Please design the post that holds the buffer at the end of a switch's closing stroke; 2,000 a year.

It stands on the inner face of a 4 mm steel rail, which is the datum. The buffer is a polyurethane ring, 42 mm outside, 16 mm bore, 19 mm long. A 30 mm washer and an M10 bolt, put in from the free end, keep it on.

A steel shoe strikes the ring from the side with 5.8 kN, centred 12.5 mm from the rail, and squeezes it by about 4.5 mm. The shoe's near edge passes 4.5 mm from the rail.

On the rail's other side a 16 mm rod moves across this very spot, 6 mm off the surface, so nothing can stand out there. The frame is painted after welding. Dry indoor air.

A bolt through the rail would need a head or nut on the outside, and the rod leaves only 6 mm. So the post is welded to the inner face and tapped M10 from its free end.

It is turned from S355 bar in one piece. The spigot is 16 mm, to fill the ring's bore. A 32 mm foot, 3 mm high, gives the weld its length. The shoe passes 1.5 mm above it. The foot also stays inside the buffer when that is squeezed: 21 - 4.5 = 16.5 mm against its radius of 16.

The spigot is as long as the ring, 19 mm, so the washer closes on steel and rubber together.

At the spigot's root the blow bends a 16 mm section with a 10 mm hole: 5.8 kN x 9.5 mm / 341 mm³ = 162 MPa. S355 carries that with a factor of two.

The part in OpenSCAD (millimetres):

```openscad
// Closed stop.

$fn = 96;

STOP_FLANGE = [32, 3];  // diameter, height
STOP_D = 16;
BUFFER_L = 19;
lead = 0.5;

// Its foot, as [diameter, height], stays under the buffer's face when that is squeezed.
module buffer_post(foot, hole) {
    top = foot[1] + BUFFER_L;
    rotate_extrude()
        polygon([
            [hole / 2, 0],
            [foot[0] / 2 - lead, 0],
            [foot[0] / 2, lead],
            [foot[0] / 2, foot[1]],
            [STOP_D / 2, foot[1]],
            [STOP_D / 2, top - lead],
            [STOP_D / 2 - lead, top],
            [hole / 2, top]
        ]);
}

buffer_post(STOP_FLANGE, 10);  // tapped
```
